The motor at the top of an exoskeleton's hip drive ends in a bare sensor board. It needs a cover that the wearer's forearm can brush past.

Measured from the shoulder round the motor's can, on the motor's axis:

- The can is 55 mm in diameter and, with the end shield on top of it, 26 mm high. Behind its wall are two M3 threads, on the +x and −x sides, at a height of 19 mm.
- The board is 46 mm in diameter; its screw heads reach 37.3 mm.
- A plug about 15 × 6 mm leaves the board toward −y, its middle at 31.5 mm. Its thin lead must be held 40 to 45 mm from the axis, so that a tug doesn't reach the plug.
- A fairing surrounds the lowest 2 mm with a 60.6 mm opening.
- Total height: at most 55 mm.
- Indoors, beside a warm motor; 80 a year.

A forearm passes here, so the cap itself is a smooth dome. It is 60 mm across, which leaves 0.3 mm to the fairing, and 46 mm high.

The wall is 2.2 mm of PA12. That gives an inside diameter of 55.6 mm, a loose fit over the can, and keeps the dome about 2 mm from the board's screw heads. A shallow groove runs round the outside.

On the −y side a 17 × 8 mm window passes the plug. Just below it a tongue 6 mm wide reaches out to 46 mm from the axis, with a wedge under its root and a lip at its end. The lead is tied to it at 42 mm, and the lip keeps the tie from slipping off.

Laser sintering makes the shell and hooked tongue together, where a mould would need a slide. Two M3 screws through the sides hold the cap.

The model, in build123d:

```python
"""Hip motor cap. Heights count from the hip's pivot: the shoulder round the motor's can is at z = 242 (BLOCK_TOP)."""

from math import asin, atan2, ceil, cos, degrees, hypot, radians, sin, tan
from typing import NamedTuple
from build123d import *

BLOCK_TOP = 242
MOTOR_CAP_D, MOTOR_CAP_TOP = 60, {"knee": 360, "hip": 288}
CAP_WALL = 2.2
CAP_TONGUE = 42
SHIELD_TOP = 268
RADIAL_Z = 261
BRAKE_LENGTH = 28
ENCODER_POST = {"knee": 35, "hip": 8}
ENCODER_Z = {"knee": SHIELD_TOP + BRAKE_LENGTH + ENCODER_POST["knee"], "hip": SHIELD_TOP + ENCODER_POST["hip"]}
X = Vector(1, 0, 0)
CLEAR = {3: 3.4, 4: 4.5, 5: 5.5, 6: 6.6, 8: 9}
CUT = Mode.SUBTRACT


def polar(r, angle):
    return r * cos(radians(angle)), r * sin(radians(angle))


class Round(NamedTuple):
    """A circle that an outline wraps round, anticlockwise."""

    x: float
    y: float
    r: float


def arc_corners(x, y, r, start, end):
    """An anticlockwise arc as rounded corners."""
    count = ceil((end - start) / 100)
    step = (end - start) / count
    spots = [polar(r / cos(radians(step / 2)), start + (k + 0.5) * step) for k in range(count)]
    return [(x + u, y + v, r) for u, v in spots]


def corners(points):
    def normal(a, b):
        ra, rb = (p.r if isinstance(p, Round) else 0 for p in (a, b))
        return degrees(atan2(b[1] - a[1], b[0] - a[0]) - asin((rb - ra) / hypot(b[0] - a[0], b[1] - a[1]))) - 90

    out = []
    for k, p in enumerate(points):
        if isinstance(p, Round):
            start = normal(points[k - 1], p)
            out += arc_corners(*p, start, start + (normal(p, points[(k + 1) % len(points)]) - start) % 360)
        else:
            out.append((*p, 0)[:3])
    return out


def path(points, closed=True):
    """Lines (a, b) and arcs (a, middle, b) through corners (x, y) or (x, y, radius)."""
    points, turns = corners(points), []
    for k, (x, y, r) in enumerate(points):
        here = Vector(x, y)
        if not r:
            turns.append((here,))
            continue
        back, on = ((Vector(*points[(k + i) % len(points)][:2]) - here).normalized() for i in (-1, 1))
        half = radians(back.get_angle(on)) / 2
        turns.append((here + back * r / tan(half), here + (back + on).normalized() * (r / sin(half) - r), here + on * r / tan(half)))
    pieces = []
    for turn, following in zip(turns, turns[1:] + turns[:closed]):
        if len(turn) == 3:
            pieces.append(turn)
        if (following[0] - turn[-1]).length > 1e-6:
            pieces.append((turn[-1], following[0]))
    return pieces


def sketch(plane, pieces):
    with BuildSketch(plane) as face:
        with BuildLine():
            for piece in pieces:
                Line(*piece) if len(piece) == 2 else ThreePointArc(*piece)
        make_face()
    return face.sketch


def oblong(x0, x1, y0, y1, r=0):
    return [(x0, y0, r), (x1, y0, r), (x1, y1, r), (x0, y1, r)]


def centred(w, h, r=0, x=0, y=0):
    return oblong(x - w / 2, x + w / 2, y - h / 2, y + h / 2, r)


def plane_at(axis, start, end):
    return {"x": Plane.YZ.offset(start), "y": Plane.XZ.offset(-end), "z": Plane.XY.offset(start)}[axis]


def pad(axis, outline, start, end, mode=Mode.ADD):
    """Extrudes an outline along an axis; it is drawn in (y, z), (x, z) or (x, y)."""
    plane = plane_at(axis, *sorted((start, end)))
    extrude(sketch(plane, path(outline)), abs(end - start), dir=plane.z_dir, mode=mode)


def spin(outer, inner=(), plane=Plane.XY, mode=Mode.ADD):
    """Revolves about z; outer and inner are (diameter, z) or (diameter, z, radius), both with z rising."""
    inner = list(inner) or [(0, outer[0][1]), (0, outer[-1][1])]
    section = Plane(plane.origin, plane.x_dir, -plane.y_dir)
    revolve(sketch(section, path([(d / 2, *rest) for d, *rest in [*outer, *inner[::-1]]])), Axis(plane.origin, plane.z_dir), mode=mode)


class Bore(NamedTuple):
    at: Vector
    along: Vector
    d: float
    depth: float
    kind: str = "drill"  # or tap, ream, bore
    blind: bool = False
    sink: float = 0  # the mouth's diameter, at 90 degrees
    seat: tuple = (0, 0)  # counterbore: diameter, depth
    pitch: float = 0

    @property
    def core(self):
        """Diameter and depth of the drilled hole."""
        d = {"drill": self.d, "tap": self.d - self.pitch + 0.01, "ream": self.d - (0.2 if self.d < 13 else 0.5), "bore": self.d - 0.5}[self.kind]
        return round(d, 1), self.depth + (3 * self.pitch + (self.kind == "ream")) * self.blind


def clearance(m, at, along, depth, sunk=0):
    return Bore(Vector(at), along, CLEAR[m], depth, seat=({3: 6.5, 4: 8, 5: 9.5, 6: 11}[m], sunk) if sunk else (0, 0))


def holes(bores):
    """Cuts holes in the part that is being built."""
    tools = []
    for b in bores:
        mouth = [(b.sink, -0.5), (b.sink, 0), (b.d, (b.sink - b.d) / 2)] if b.sink else [(b.d, -0.5)]
        if b.seat[0]:
            mouth = [(b.seat[0], -0.5), b.seat, (b.d, b.seat[1])]
        core, deep = b.core
        point = [(core, b.depth), (core, deep), (0, deep + 0.3 * core)] if b.blind and b.kind != "bore" else []
        with BuildPart(mode=Mode.PRIVATE) as tool:
            spin([*mouth, (b.d, b.depth), *point], plane=Plane(b.at, z_dir=b.along))
        tools.append(tool.part)
    if tools:
        add(tools, mode=CUT)


def finish(piece, bores=(), **features):
    """Drills a piece, and keeps its features with it."""
    features.setdefault("blank", piece.part)
    holes(bores)
    part = piece.part
    vars(part).update(features, bores=list(bores))
    return part


MOTOR_CAP_SCREWS = [clearance(3, (way * MOTOR_CAP_D / 2, 0, RADIAL_Z), -X * way, 3) for way in (1, -1)]


def motor_cap(kind, crown, room):
    """A shell between two profiles, each from the wall up to the axis."""
    for r, profile, mode in ((MOTOR_CAP_D / 2, crown, Mode.ADD), (MOTOR_CAP_D / 2 - CAP_WALL, room, CUT)):
        revolve(sketch(Plane.XZ, path([(0, BLOCK_TOP), (r, BLOCK_TOP), *profile])), Axis.Z, mode=mode)
    pad("y", centred(17, 8, 1.5, 0, ENCODER_Z[kind] - 2.5), -MOTOR_CAP_D, -15, CUT)  # the encoder's plug


def seam(r, z, deep=0.7):
    return [(r, z - deep), (r - deep, z), (r, z + deep)]


def make_hip_motor_cap():
    top, r, under = MOTOR_CAP_TOP["hip"], MOTOR_CAP_D / 2, ENCODER_Z["hip"] - 6.5
    with BuildPart() as piece:
        crown = [*seam(r, top - 36), (r, top - 21, 14), (26.3, top - 9, 8), (20, top - 2, 10), (0, top)]
        motor_cap("hip", crown, [(r - CAP_WALL, top - 20.5), (24.3, top - 9.8, 6), (19, top - 4.1, 8), (0, top - CAP_WALL)])
        tongue = [(1 - r, under - 8), (1 - r, under), (-CAP_TONGUE - 4, under), (-CAP_TONGUE - 4, under - 4.5), (-CAP_TONGUE - 2, under - 4.5), (-CAP_TONGUE - 2, under - 3), (2 - CAP_TONGUE, under - 3)]
        pad("x", tongue, -3, 3)  # the encoder's lead is tied to it
        return finish(piece, MOTOR_CAP_SCREWS)


result = make_hip_motor_cap()
```
